Design the fixed pivot for a suspension crank on a tracked sprayer. It stands out from one side only. Measure from the middle of the track.

Inboard, a steel frame plate 9.5 mm thick has its outer face at 90.5 mm, with a reamed 22 mm hole for you. Behind the plate is open space, but only 18 mm above the pivot's axis before the hull floor. The crank turns on two flanged bronze bushes of 25.1 mm bore, which lie between 40 and 64 mm on either side of the middle. A 32 mm washer with an M8 x 16 screw keeps it on at the outer end; the screw is bored and has a grease nipple in its head. A side cover, 75 mm from the middle, hides the screw and comes off for greasing.

The crank swings 9 degrees in all. In the worst case one crank carries a whole side of the machine, which puts 4.4 kN across the pivot at the middle of the track. It works in mud and must be greased from outside with the crank in place. We need 80 a year.

The load hangs 64 mm beyond the journal's shoulder: 4.4 kN x 64 = 282 N m. On a 24.97 mm journal (section modulus 1,530 mm³) that is 184 MPa, before shocks. I therefore turn it from 42CrMo4 and put a 2 mm fillet at the shoulder.

A 22 mm pilot centres it in the frame, and a 52 mm collar stands on the plate. An M16 x 25 screw from behind pulls it home with 70 kN. Its 24 mm head would barely catch the rim of the 22 mm hole, so it bears on a hardened washer, 17 x 30 x 4 mm; both fit below the hull floor. The collar starts to lift at about 70 kN x 7.6 mm = 530 N m; the load makes 4.4 x 90.5 = 398. A 6 mm hole in the collar takes a bar while the screw is driven.

Outside the collar, a 36 mm shoulder stops the inner bush's flange. The outer end has an M8 thread. A 4 mm grease way continues behind it and comes out through a 3 mm cross hole 31 mm from the middle, between the bushes, so grease pushes dirt out at both ends.

The model, in build123d:

```python
"""Stub axle. The pivot of a bell crank."""

import math
from build123d import *

P10 = 9.53
PITCH = {3: 0.5, 4: 0.7, 5: 0.8, 6: 1, 8: 1.25, 10: 1.5, 12: 1.75, 16: 2}
HULL_Y = 245
TRACK_Y = 345
FRAME_U = HULL_Y + P10 - TRACK_Y
SEAT_U = 64
PIVOT_D = 25
COLLAR_D, COLLAR_U, PILOT_D, PILOT_L, PILOT_PLAY, TOMMY = 52, -76, 22, 9, 0.04, (6, 10)  # the root: collar, pilot and the hole for a tommy bar
PIVOT_PLAY = 0.03
GREASE_WAY = 4
GREASE_HOLE = 3
GREASE_DEPTH = 37
CUT = Mode.SUBTRACT


def outline(corners):
    """A closed sketch through corners (u, v) or (u, v, radius)."""
    points, ends, edges = [Vector(*c[:2]) for c in corners], [], []
    for k, (corner, p) in enumerate(zip(corners, points)):
        r = corner[2] if len(corner) > 2 else 0
        a, b = (points[k - 1] - p).normalized(), (points[(k + 1) % len(points)] - p).normalized()
        half = math.radians(a.get_angle(b)) / 2
        ends.append((p + a * r / math.tan(half), p + (a + b).normalized() * r * (1 / math.sin(half) - 1), p + b * r / math.tan(half)) if r else (p, None, p))
    for (start, middle, end), following in zip(ends, ends[1:] + ends[:1]):
        if middle is not None:
            edges.append(Edge.make_three_point_arc(start, middle, end))
        if (following[0] - end).length > 1e-6:
            edges.append(Edge.make_line(end, following[0]))
    return Face(Wire(edges))


def discs(d, spots, start, end, plane=Plane.XY, mode=Mode.ADD):
    with Locations(*(plane.location * Pos(u, v, (start + end) / 2) for u, v in spots)):
        Cylinder(d / 2, abs(end - start), mode=mode)


def holes(d, spots, start, end, plane=Plane.XY):
    discs(d, spots, start, end, plane, CUT)


def tapped(d, spots, mouth, depth, plane=Plane.XY):
    """Blind tapped holes, drilled two pitches deeper than their thread; a negative depth goes down."""
    holes(d, spots, mouth, mouth + depth, plane)
    holes(round(d - PITCH[d], 1), spots, mouth, mouth + depth + math.copysign(2 * PITCH[d], depth), plane)


def turned(profile, plane=Plane.XY, mode=Mode.ADD):
    """Revolves corners (radius, height) about the plane's normal."""
    revolve(plane.location * (Plane.XZ * outline(profile)), Axis(plane.origin, plane.z_dir), mode=mode)


O = [(0, 0)]
END = Plane.YZ  # sketches in (y, z); its levels run forward
TOMMY_U = (FRAME_U + COLLAR_U) / 2


def stub(pin):
    """A pin that is piloted in the track frame and stands on its collar, held by an M16 screw from behind. A tommy bar in the collar holds it while the screw is driven."""
    pilot, collar, root, (r, end) = (PILOT_D - PILOT_PLAY) / 2, COLLAR_D / 2, FRAME_U - PILOT_L, pin[-1]
    with BuildPart() as p:
        turned([(0, root), (pilot - 0.5, root), (pilot, root + 0.5), (pilot, FRAME_U), (collar - 0.5, FRAME_U), (collar, FRAME_U + 0.5), (collar, COLLAR_U - 0.5), (collar - 0.5, COLLAR_U),
                *pin[:-1], (r, end - 0.8), (r - 0.8, end), (0, end)])
        tapped(16, O, root, 25)
        tapped(8, O, end, -18)
        holes(TOMMY[0], [(0, TOMMY_U)], collar - TOMMY[1], collar, END)
    return p.part


def grease_way(end):
    """From the end screw along the axis, and out into the room between the crank's two bushes; the grease drives dirt out at both ends."""
    holes(GREASE_WAY, O, end - GREASE_DEPTH, end)
    holes(GREASE_HOLE, [(0, end - GREASE_DEPTH + GREASE_WAY)], 0, PIVOT_D, END)


def journal(start):
    """The shoulder and the journal of a pivot."""
    r = (PIVOT_D - PIVOT_PLAY) / 2
    return [(18, start, 2), (18, -SEAT_U), (r, -SEAT_U, 2), (r, SEAT_U)]


plain = stub(journal(COLLAR_U))
with BuildPart() as p:
    add(plain)
    grease_way(SEAT_U)

result = p.part
```
